Under a panel lifter, every suction cup swivels 5° each way about a level axis. This piece is that axis. Positions are from its middle.
- It turns inside a fixed clamp bolt, 77 mm long, with an M16 x 1.5 thread outside. The bolt is tightened at 60 N m, and its bore will be made to suit.
- Beyond each end of the bolt is a 15 mm thick steel eye, whose inner face is 39 mm out. A hole may go at most 13 mm into it.
- The eyes carry the cup's two stems, 65 mm out on either side, and must be free to take their spacing from them.
- Each stem pulls down with 300 N, or 600 N at proof load.
- Greased at assembly, exposed to rain.
- 480 a year.

The diameter is squeezed from both sides. A thicker axle thins the threaded bolt and the eyes; a thinner one bends. At 10 mm the bolt keeps about 2 mm under its thread, and the eyes about 2.5 mm above and below.

The worst section is at the bolt's end, 26.5 mm inside the stem. At proof load 600 x 26.5 = 15.9 N m, and over 98 mm³ that is 162 MPa. Mild steel would leave a factor of only 1.5, so I use heat-treated 42CrMo4 bright bar, which also wears better in a greased bore.

The axle is 102 mm long and enters each eye by 12 mm. Shut in between blind holes, it needs no clip or groove, and a little end play lets the stems set the eyes' spacing. Each end has a 1 mm chamfer for assembly. Sawing, facing and zinc plating finish it.

CAD program (CadQuery, mm):

```python
"""Axle. It lies shut in between the blind holes of two eyes, which so take their spacing from the cup's stems."""

import cadquery as cq

BAR = 30
CHEEK_T = 3
STEM_Y = 65
SLIDER_OUT = 20.5
SLIDER_L = BAR + 2 * CHEEK_T + SLIDER_OUT
END_PLAY = 0.5
EYE_REACH = STEM_Y - (SLIDER_L + SLIDER_OUT) / 2 - END_PLAY
AXLE_D = 10
AXLE_SEAT = 12.5
AXLE_L = 2 * (STEM_Y - EYE_REACH + AXLE_SEAT - END_PLAY)

axle = (
    cq.Workplane("XY")
    .circle(AXLE_D / 2)
    .extrude(AXLE_L / 2, both=True)
    .faces("<Z or >Z")
    .edges()
    .chamfer(1)
)

result = axle
```
